This is the wet front half of a small impeller pump on a spraying drone. Datum: the sealing face toward the motor half.

- Motor half: a flat 80 mm flange with four M4 bolts on a radius of 34.5 mm, sealed by an O-ring 55 × 2.
- Impeller: 44 mm across; its vanes reach 18.5 mm in front of the datum.
- Inlet: a pipe tee with an M27 × 2 thread, 12 mm deep, whose mouth is 41 mm from the datum. Beyond it, from 56 to 64.5 mm, is a smooth 22 mm bore for a seal.
- Outlet: a hose tail M12 × 1.5 with a 7 mm thread, at the side. It must point to the rear once the inlet is tight.
- 20 L/min; 2 bar against shut valves.
- Pesticide and fertiliser inside and out.
- 4,000 a year.

A thread that seals at its shoulder would stop the outlet at a random angle. So the inlet seals at its tip, on an O-ring 19 × 2 in the tee's smooth bore; the ring is squeezed from 2 to 1.5 mm. The M27 thread can then be turned back until the outlet points rearward, and a thin nut locks it against the tee.

The chamber is 50 mm across, 3 mm outside the impeller all round, with a wall of about 3 mm. At 2 bar the hoop stress is 0.2 × 25 / 3 = 1.7 MPa. In the flange a groove 1.55 mm deep squeezes the large O-ring by 0.45 mm, or 22.5%. A pad at the side thickens the wall to 5 mm for the outlet's thread.

PP-GF30 resists the chemicals and moulds cheaply. The seal groove and the M27 thread would be undercuts in the mould, so they are turned afterwards, and the outlet is tapped.

CAD program (FreeCAD, mm):

```python
"""Pump housing."""

import math
import FreeCAD as App
import Part
from FreeCAD import Vector

CLEAR = {3: 3.4, 4: 4.5, 5: 5.5, 6: 6.6, 8: 8.4}
PUMP_FLANGE = 80
PUMP_BOLT_R = 34.5
PORT_D = 27
SEAL_BORE = 22  # takes the O-ring on a pump's inlet
ORIGIN, Z = Vector(0, 0, 0), Vector(0, 0, 1)


def slope(angle):
    return math.tan(math.radians(angle))


def polar(r, angle):
    return r * math.cos(math.radians(angle)), r * math.sin(math.radians(angle))


def around(r, count, start=0):
    return [polar(r, start + 360 * k / count) for k in range(count)]


def outline(points, r=0):
    """A polygon with rounded corners; a third number gives a corner its own radius."""
    spots = [Vector(p[0], p[1], 0) for p in points]
    corners = []
    for i, p in enumerate(points):
        spot = spots[i]
        radius = p[2] if len(p) > 2 else r
        if not radius:
            corners.append((spot, None, spot))
            continue
        back = (spots[i - 1] - spot).normalize()
        ahead = (spots[(i + 1) % len(spots)] - spot).normalize()
        half = back.getAngle(ahead) / 2
        reach = radius / math.tan(half)
        middle = spot + (back + ahead).normalize() * (radius / math.sin(half) - radius)
        corners.append((spot + back * reach, middle, spot + ahead * reach))
    edges = []
    for (start, middle, end), following in zip(corners, corners[1:] + corners[:1]):
        if middle is not None:
            edges.append(Part.Arc(start, middle, end).toShape())
        edges.append(Part.LineSegment(end, following[0]).toShape())
    return Part.Wire(edges)


def span(x, y, r=0):
    return outline([(x[0], y[0]), (x[1], y[0]), (x[1], y[1]), (x[0], y[1])], r)


def pad(x, y, r, z0, z1, draft):
    """A rounded block from z0 to z1; draft narrows it toward z1."""
    inset = abs(z1 - z0) * slope(draft)
    foot = span(x, y, r).translated(Vector(0, 0, z0))
    end = span((x[0] + inset, x[1] - inset), (y[0] + inset, y[1] - inset), r - inset).translated(Vector(0, 0, z1))
    return Part.makeLoft([foot, end], True, True)


def turned(points, r=0):
    """Revolves an outline of (radius, height) about the Z axis."""
    face = Part.Face(outline(points, r)).rotated(ORIGIN, Vector(1, 0, 0), 90)
    return face.revolve(ORIGIN, Z, 360)


def tapped(at, along, d, depth, tap, thread):
    """A drilled and tapped hole; threads are plain, at the major diameter."""
    tool = turned([(0, 0), (tap / 2, 0), (tap / 2, thread), (d / 2, thread), (d / 2, depth), (0, depth + 0.3 * d)])
    return tool.transformed(App.Placement(at, App.Rotation(Z, along)).toMatrix())


PUMP_BOLTS = around(PUMP_BOLT_R, 4)
HOUSING_T = 4
INLET_Z = -32
INLET_L = 31
RELIEF = (24.4, 3)
INLET_NOSE, INLET_GROOVE = (SEAL_BORE - 0.15, 13), (19, 2, 2.65)  # size and length; root, place behind the tip, and width
OUTLET = tapped(Vector(*polar(30, 45), -13.5), Vector(*polar(-1, 45), 0), 10.5, 12, 12, 9.5)


def pump_housing_moulding():
    tip = INLET_Z - INLET_L
    nose = tip + INLET_NOSE[1]
    outlet_pad = pad((20, 30), (-9, 9), 1.5, -HOUSING_T, -22.5, 0.6).rotated(ORIGIN, Z, 45)  # the outlet's pad
    body = turned([(0, 0), (PUMP_FLANGE / 2, 0), (PUMP_FLANGE / 2 - 0.1, -HOUSING_T), (28, -HOUSING_T), (27.6, -23, 2), (17.2, -23), (17, INLET_Z),
                   (PORT_D / 2 + 0.3, INLET_Z), (PORT_D / 2 + 0.15, nose - 0.3), (SEAL_BORE / 2 + 0.3, nose - 0.3), (SEAL_BORE / 2 + 0.15, tip), (0, tip)])
    housing = body.fuse(outlet_pad).removeSplitter()
    housing = housing.cut(turned([(0, 0), (25, 0), (24.7, -20, 1), (13, -20), (12.7, INLET_Z + 4), (10, INLET_Z + 1), (9.8, nose + 4), (7.6, nose + 1.5), (7.4, tip), (0, tip)]))
    housing = housing.cut(turned([(27.1, 0), (29.9, 0), (29.8, -1.55), (27.2, -1.55)]))  # groove for an O-ring 55 x 2
    bolt_r = (CLEAR[4] + 0.1) / 2
    for x, y in PUMP_BOLTS:
        housing = housing.cut(Part.makeCone(bolt_r, bolt_r - HOUSING_T * slope(1), HOUSING_T, Vector(x, y, 0), Vector(0, 0, -1)))
    return housing


housing = pump_housing_moulding()
r, tip, relief = PORT_D / 2, INLET_Z - INLET_L, INLET_Z - RELIEF[1]
land, nose, (root, behind, wide) = INLET_NOSE[0] / 2, tip + INLET_NOSE[1], INLET_GROOVE
housing = housing.cut(turned([(RELIEF[0] / 2, INLET_Z), (15, INLET_Z), (15, tip), (land - 0.6, tip), (land, tip + 0.6), (land, nose),
                              (r - 1.2, nose), (r, nose + 1.2), (r, relief), (RELIEF[0] / 2, relief)]))  # M27 x 2
housing = housing.cut(turned([(root / 2, tip + behind), (12, tip + behind), (12, tip + behind + wide), (root / 2, tip + behind + wide)]))
housing = housing.cut(OUTLET)

result = housing.removeSplitter()
Part.show(result)
```
